Design the floor of an oil-filled compass capsule. It closes a clear cup from below, and the scale is read up through it, 15 mm from the centre. Heights in mm from the underside, which rests on a flat surface.

The cup's bore is 37 up to 3, then 34.95 above. An O-ring 34 x 1.5 seals between base and cup, and the joint is bonded. A pivot stands in the middle: a 1.9 shank, starting at 1.6, with its point at 8.9. The 32 mm card hangs with its underside 1.5 below that point and must tilt 16 degrees freely.

The oil, 10.5 cm³ of isoparaffin, changes by about 7.5 mm³ per degree more than the capsule does between -15 and 50 °C, and the capsule has to give with it without leaking. It is filled and plugged at 20 °C, and the cup's flat roof, 1.1 thick and 34.7 across, gives too. We make 5,000 a year.

It must be clear, stand the oil and flex, so it is moulded in clear copolyester in a polished tool.

The floor is 1.1 mm thick and lies 0.6 mm above the underside, so it can bulge without touching what it rests on. From 20 to 50 °C the oil gains 30 x 7.5 = 225 mm³ on the capsule. The cup's roof takes about half of that, and the other half lowers the middle of the floor by about 0.4 mm, three times the mean over its 32.5 mm diameter. Rings of 0.5 mm corrugation inside 24 mm diameter let it move with the oil. Outside them it stays flat, because the scale is read there and waves would distort it.

The rim has a 36.8 mm flange, 1 mm high, and a 34.7 mm spigot. Against the 37 mm bore that leaves 1.15 mm for the 1.5 mm cord, a squeeze of 23 %. A central boss holds the pivot over 2.4 mm. At 16 degrees the card's edge comes down to about 3 mm, and the floor's top is at 1.7 mm. A small flat on the flange keeps the gate's vestige out of the bore.

The part in FreeCAD (millimetres):

```python
"""Capsule base. Its corrugated floor gives as the oil expands; the card is read through the flat outer part."""

import FreeCAD as App
import Part
from FreeCAD import Vector

SKIN, BELLY = 1.1, 0.6  # the floor's thickness, and room for it to give
GLAND_D = 37
GLAND_FROM = 1
SPIGOT_D = 34.7
SPIGOT_H = 3.6
PIVOT_D = 2
PIVOT_Z = 1.6
TIP_Z = 8.9
TIP_R = 0.1
PIVOT = [(PIVOT_D - 0.4, PIVOT_Z), (PIVOT_D - 0.1, PIVOT_Z + 0.3), (PIVOT_D - 0.1, 4), (2 * TIP_R, TIP_Z - TIP_R)]


def turned(outside, inside):
    """A round piece from (diameter, height) corners, both lists from the same end."""
    profile = [Vector(d / 2, 0, z) for d, z in outside + inside[::-1]]
    face = Part.Face(Part.makePolygon(profile + profile[:1]))
    return face.revolve(Vector(0, 0, 0), Vector(0, 0, 1), 360)


wave = [(d, BELLY + k % 2 * 0.5) for k, d in enumerate((24, 20, 16, 12, 8))]
rim = [(GLAND_D - 0.2, 0), (GLAND_D - 0.2, GLAND_FROM), (SPIGOT_D, GLAND_FROM), (SPIGOT_D - 0.06, SPIGOT_H), (SPIGOT_D - 2.1, SPIGOT_H), (SPIGOT_D - 2.2, BELLY + SKIN)]
boss = [(4.5, BELLY + SKIN), (4.4, PIVOT[2][1]), (PIVOT_D, PIVOT[2][1]), (PIVOT_D, PIVOT_Z), (0, PIVOT_Z)]
base = turned([*rim, *[(d, z + SKIN) for d, z in wave], *boss], [(SPIGOT_D - 1, 0), (SPIGOT_D - 2, BELLY), *wave, (0, BELLY)])

# flat for the gate
gate = Part.makeBox(GLAND_D, GLAND_D, GLAND_D, Vector(GLAND_D / 2 - 0.3, -GLAND_D / 2, -GLAND_D / 2))

result = base.cut(gate)
Part.show(result)
```
